A robot's wrist turns in the end of its forearm, and a large rubber lip seal keeps grease in and cutting fluid out. The wrist is an aluminium casting, too soft for the lip to run on, so its stub needs a renewable running surface.

Datum: the end face of the stub; lengths in mm.

- Stub seat: Ø152.09, 16 long, ending at a shoulder.
- Seal: 165 × 190 × 13, lying from 1 beyond the stub's end to 12 behind it.
- The seal is pushed over the part at assembly, lip first, without a fitting sleeve.
- Room beyond the stub's end: 10 long, within Ø170.
- Turning speed 170°/s, back and forth; 5 to 40 °C.
- It must stay tight on the stub without screws or keys.
- One per robot, 200 robots a year.

A lip seal wants a hard, smooth surface with no spiral marks. I turn the sleeve from 42CrMo4 tube, harden it, and grind the outside to 165 mm without lead.

The bore is 152 mm on a 152.09 mm seat. If the stub did not give at all, the sleeve would see 0.09 / 152 × 206,000 = 122 MPa, which is modest. Aluminium shrinks more than steel in the cold: from 20 to 5 °C the fit loses about 0.02 mm, so most of the grip remains.

The wall is 6.5 mm thick, which keeps the ring round through hardening and pressing. The sleeve runs 8 mm past the stub's end and so stays 2 mm inside its room. That overhang carries a nose that tapers by 3.5 mm a side over 7 mm and opens the lip gently as the seal goes on. Behind it lie 17 mm of straight land for a 13 mm seal. A small chamfer clears the corner at the shoulder.

The model, in CadQuery:

```python
"""Wear sleeve."""

import cadquery as cq

STUB_D = 165
SEAL_LAND, SLEEVE_BORE, SLEEVE_NOSE, SLEEVE_LEAD = 16, 152, 8, (3.5, 7)
WEAR_SLEEVE_PROFILE = [
    (STUB_D / 2 - SLEEVE_LEAD[0], -SLEEVE_NOSE),
    (STUB_D / 2, SLEEVE_LEAD[1] - SLEEVE_NOSE),
    (STUB_D / 2, SEAL_LAND),
    (SLEEVE_BORE / 2 + 1, SEAL_LAND),
    (SLEEVE_BORE / 2, SEAL_LAND - 1),
    (SLEEVE_BORE / 2, -SLEEVE_NOSE),
]

result = (
    cq.Workplane("XZ")
    .polyline(WEAR_SLEEVE_PROFILE)
    .close()
    .revolve(360, (0, 0), (0, 1))
)
```
